This seal closes the gap between a suction plate and a wet stone slab. Datum: the plate's centre and underside.

- Plate: 456 × 206 mm steel, with air ports at 130 mm left and right, 52 mm toward one long side.
- Four M6 studs on a 350 × 116 mm grid pass through it, each in a 10 mm spacer ring 3 mm long. They draw up a backing sheet of 436 × 186 mm, and air must not leak along them.
- A friction pad under the sheet ends 16 mm below the plate. The seal must touch the stone first and follow steps of 3 mm.
- Enclosed area at least 0.09 m², at up to 70 kPa of vacuum.
- Outline at most 500 × 250 mm.
- Water, grit and sun; replaced by the user.
- 600 a year.

EPDM stands water and sun, and at 40 Shore A it follows uneven stone. With 600 a year, a two-part compression mould pays and gives a ring without joints.

The seal is 20 mm high, so its lip reaches the stone 4 mm before the pad and covers the 3 mm steps. At the stone it measures 480 × 230 mm outside. The lip is 5 mm wide there and encloses 470 × 220 mm, or 0.103 m². It thickens to about 12 mm at its root, so the vacuum doesn't fold it inward. The same slopes let it leave the mould.

A 3 mm web covers the plate's underside. Round each stud it carries an 18 mm boss, 1 mm proud. The spacer stops the backing sheet at 3 mm, so each boss is squeezed by 1 mm and seals its stud. The 9.6 mm bores grip the 10 mm spacers. Two 10 mm holes line up with the plate's air ports.

The model, in CadQuery:

```python
"""Seal. 40 Shore A. Its web is bonded to the plate, and each stud squeezes a boss, which seals its hole.

z = 0 is the lip's face on the stone; the plate's underside lies at z = 20.
"""

import cadquery as cq

SIDES = (-1, 1)
SEAL_L, SEAL_W, SEAL_H, SEAL_R, SEAL_FLARE = 480, 230, 20, 8, 17
SEAL_LIP, SEAL_WEB, SEAL_INNER_R, SEAL_INNER_FLARE = 5, 3, 14, 36
SEAL_BOSS = 18
SEAL_BOSS_BORE = 9.6
SEAL_SQUEEZE = 1
STUD_GRID, PORT_X, PORT_Y = (350, 116), 130, -52
AIR_HOLE = 10


def grid(size):
    return [(i * size[0] / 2, j * size[1] / 2) for i in SIDES for j in SIDES]


PORTS = [(s * PORT_X, PORT_Y) for s in SIDES]


def rounded_rect(length, width, radius):
    return cq.Sketch().rect(length, width).vertices().fillet(radius)


def seal_outside():
    return (
        cq.Workplane("XY")
        .placeSketch(rounded_rect(SEAL_L, SEAL_W, SEAL_R))
        .extrude(SEAL_H, taper=SEAL_FLARE)
    )


inside = (
    cq.Workplane("XY")
    .placeSketch(rounded_rect(SEAL_L - 2 * SEAL_LIP, SEAL_W - 2 * SEAL_LIP, SEAL_INNER_R))
    .extrude(SEAL_H - SEAL_WEB, taper=SEAL_INNER_FLARE)
)
bosses = (
    cq.Workplane("XY", origin=(0, 0, SEAL_H - SEAL_WEB - SEAL_SQUEEZE))
    .pushPoints(grid(STUD_GRID))
    .circle(SEAL_BOSS / 2)
    .extrude(SEAL_SQUEEZE)
)
bores = cq.Workplane("XY").pushPoints(grid(STUD_GRID)).circle(SEAL_BOSS_BORE / 2).extrude(2 * SEAL_H)
air_holes = cq.Workplane("XY").pushPoints(PORTS).circle(AIR_HOLE / 2).extrude(2 * SEAL_H)

result = seal_outside().cut(inside).union(bosses).cut(bores).cut(air_holes)
```
